- Joins the two front legs of a tracked slope mower's chassis and carries the body between them.
- Datum: middle of the member, on the machine's centreline.
- Each leg's upper part is flat; its inner face leans inward toward the top, 40° from upright. It crosses datum height 584.6 mm from the centreline.
- Side walls, 5 mm thick, sit 500 to 505 mm out on each side. Two nose arms meet the front face 330 mm out.
- The deck's hangers, 473 to 481 mm out on each side, rise to 28 mm below the datum at the highest cut. If a hump lifts the deck further, they stop against this member. A swinging fuel tank cradle comes down to 29 mm above it.
- Worst load: 5.2 kN upward at the track's middle, 800 mm from the centreline, on either side.
- Mud and rain.
- 100 a year.

Only 57 mm of height is free between deck and tank cradle, so the member must gain its strength in width. I take 100 × 50 × 4 mm hollow section laid flat, which leaves 3 mm below and 4 mm above.

The moment is greatest at the side wall: 5.2 kN × 295 mm = 1.53 kN m. With a section modulus of about 18 cm³ after the corner radii, that is 85 MPa, so S235 is enough. A closed section also resists twist when one track climbs a stone. Hangers that a hump drives up against the lower face push 23 mm inside the side walls: even 5.2 kN there adds no more than 0.12 kN m.

Both ends are sawn at 40° to lie flat on the legs, so the weld runs round the whole section without a gap to fill. The tube is 1,211 mm long at its lower face and 1,127 mm at its upper. It has no holes; everything welds to its faces, and it is powder coated with the chassis.

The part in CadQuery (millimetres):

```python
"""Front cross tube."""

import math
import cadquery as cq

CROSS_W = 100
CROSS_H = 50
CROSS_WALL = 4
CROSS_Z = 360
LEG_Y, LEG_T, LEG_KNEE, LEG_ANGLE = 678, 15, 272, 40

LEG_SLOPE = math.tan(math.radians(LEG_ANGLE))
CROSS_HALF = LEG_Y - (CROSS_Z - LEG_KNEE) * LEG_SLOPE - LEG_T * math.hypot(1, LEG_SLOPE)


def box_tube(width, high, wall, half):
    """Hollow section along y."""
    bore = (
        cq.Workplane("XY")
        .box(width - 2 * wall, 2 * half, high - 2 * wall)
        .edges("|Y")
        .fillet(wall)
    )
    return (
        cq.Workplane("XY")
        .box(width, 2 * half, high)
        .edges("|Y")
        .fillet(2 * wall)
        .cut(bore)
    )


# Side view of the tube between its two mitred ends
reach = CROSS_H * LEG_SLOPE
mitre = (
    cq.Workplane("YZ")
    .polyline([
        (-CROSS_HALF - reach, -CROSS_H),
        (CROSS_HALF + reach, -CROSS_H),
        (CROSS_HALF - reach, CROSS_H),
        (-CROSS_HALF + reach, CROSS_H),
    ])
    .close()
    .extrude(CROSS_W, both=True)
)

tube = box_tube(CROSS_W, CROSS_H, CROSS_WALL, CROSS_HALF + CROSS_H).intersect(mitre)

result = tube
```
